On a hand brace, a selector ring turns on the neck of the ratchet housing, and the crank's rod is plugged into that neck's end. This part keeps the ring on and covers the joint.

Distances are from the spindle axis, along the neck.
- Selector ring: ends at 45.8 mm and is 22.5 mm across there. It must turn freely.
- Neck: 16.92 mm in diameter, ends at 53 mm.
- Crank rod: 11 mm in diameter, comes out of the neck and runs straight to 83.6 mm.
- A spring pin, 3 mm in diameter and 20 mm long, crosses neck and rod at 49 mm. It should hold this part too, with neither end standing out.
- Load: only the hand's push on the ring.
- The user's hand passes close by. Damp surroundings.
- One per brace, 4,000 a year.

The pin sets the outside. At 20.5 mm in diameter, the collar hides a 20 mm pin with 0.25 mm to spare at each end, and it needs no fastening of its own.

Its face starts at 46 mm, 0.2 mm clear of the selector ring. A 17 mm bore slides over the neck and leaves a 1.75 mm wall, which is plenty for a hand's push. At 53.2 mm the bore steps down to 11.2 mm and closes round the rod, so the neck's end is covered. The 0.2 mm left there means the step never touches before the pin holes line up.

The 3 mm cross hole is 3 mm from the face, on the plain cylinder. Beyond it the outside rounds off with a 4 mm radius and tapers to 14 mm, so only a low, rounded step is left for the hand. The whole part is 10.5 mm long, turned from 11SMnPb30 bar, cross-drilled and nickel plated.

CAD program (CadQuery, mm):

```python
"""Ring collar. Z runs outward along the neck, from the face beside the selector ring, 46 mm from the spindle axis."""

import cadquery as cq

PLAY = 0.05
END_PLAY = 0.2
ROD_D = 11
PIN_D = 3
NECK_D = 17
NECK_END = 53
FRAME_PIN_X = 49
CAP_X, CAP_D, CAP_END, CAP_END_D = 46, 20.5, 56.5, 14


length, seat, bore = CAP_END - CAP_X, NECK_END - CAP_X + END_PLAY, ROD_D / 2 + 2 * PLAY
collar = (
    cq.Workplane("XZ")
    .polyline([
        (NECK_D / 2, 0),
        (CAP_D / 2, 0),
        (CAP_D / 2, seat),
        (CAP_END_D / 2, length),
        (bore, length),
        (bore, seat),
        (NECK_D / 2, seat),
    ])
    .close()
    .revolve(360, (0, 0, 0), (0, 1, 0))
    .faces("%CONE").edges("<Z").fillet(4)
    .faces("%CONE").edges(">Z").fillet(1)
)
pin_hole = (
    cq.Workplane("YZ")
    .center(0, FRAME_PIN_X - CAP_X)
    .circle(PIN_D / 2)
    .extrude(CAP_D, both=True)
)

result = collar.cut(pin_hole)
```
